An electric screwdriver hangs its nose through a flange, and that flange has to be held 60 mm above an arm. Two supports do it, one on each side of the driver, 30 mm from its axis. With four drivers a machine that makes eight supports, 480 a year.

Below, the arm is 12 mm thick and takes an M5 x 20 countersunk screw from underneath. Above, the flange is 8 mm thick and takes an M5 x 16 screw from the top. Both have ears of 7 mm radius round the screw. A nut 38 mm across sits on the driver's nose between the supports.

The driver's torque reaction is 2 N m. If a screw jams, the driver also presses down or up with as much as 400 N, shared by the pair. The shaft under the driver leans 9° from upright, square to the line between the supports, and its upper joint lies 94 mm below the flange. A jam first closes the shaft's 15 mm spring float, and the shorter shaft leans 10°. So a jam also pushes the driver's nose sideways at that joint, with 400 x tan 10° = 71 N. All supports must be the same length, or the driver leans.

Torque and a jam both bend the pillars. Over a pair 60 mm apart, 2 N m becomes 33 N sideways on each. Held at both ends, a 60 mm pillar then sees 33 x 30 = 1 N m. At 10 mm diameter with an M5 thread inside, that is about 11 MPa. A jam bends more: 71 N x 94 mm is 6.7 N m at the flange, so 3.3 N m on each pillar, or 36 MPa. Its 200 N on 59 mm² adds 3 MPa. All together make about 50 MPa, and the bright bar yields at about 400 MPa. So 10 mm is plenty. It also stays inside the 14 mm ears and 6 mm clear of the nut.

Round bright bar comes at that diameter, so only the ends are worked: faced to 60 mm, drilled, and tapped M5, 12 deep. Each screw reaches 8 mm into its thread. I take 11SMnPb30 because nearly all the work is drilling and tapping, 960 threads a year. Nickel plating keeps off rust. Both ends are alike, so it can't be fitted upside down.

The part in CadQuery (millimetres):

```python
"""Pillar."""

import cadquery as cq

LEAD_IN = 0.5
PILLAR = (10, 60)

d, length = PILLAR

# M5 tapped hole
r, pitch, depth = 5 / 2, 0.8, 12
pilot = 4.2 / 2
end = depth + 3 * pitch  # To the end of the drill's full diameter.
point = 0.6 * pilot

hole = (
    cq.Workplane("XZ")
    .polyline([(0, 0), (r, 0), (r, depth), (pilot, depth), (pilot, end), (0, end + point)])
    .close()
    .revolve(360, (0, 0), (0, 1))
)

part = (
    cq.Workplane("XY")
    .circle(d / 2)
    .extrude(length)
    .faces("<Z or >Z")
    .edges()
    .chamfer(LEAD_IN)
    .cut(hole)
    .cut(hole.mirror("XY", (0, 0, length / 2)))
)

result = part
```
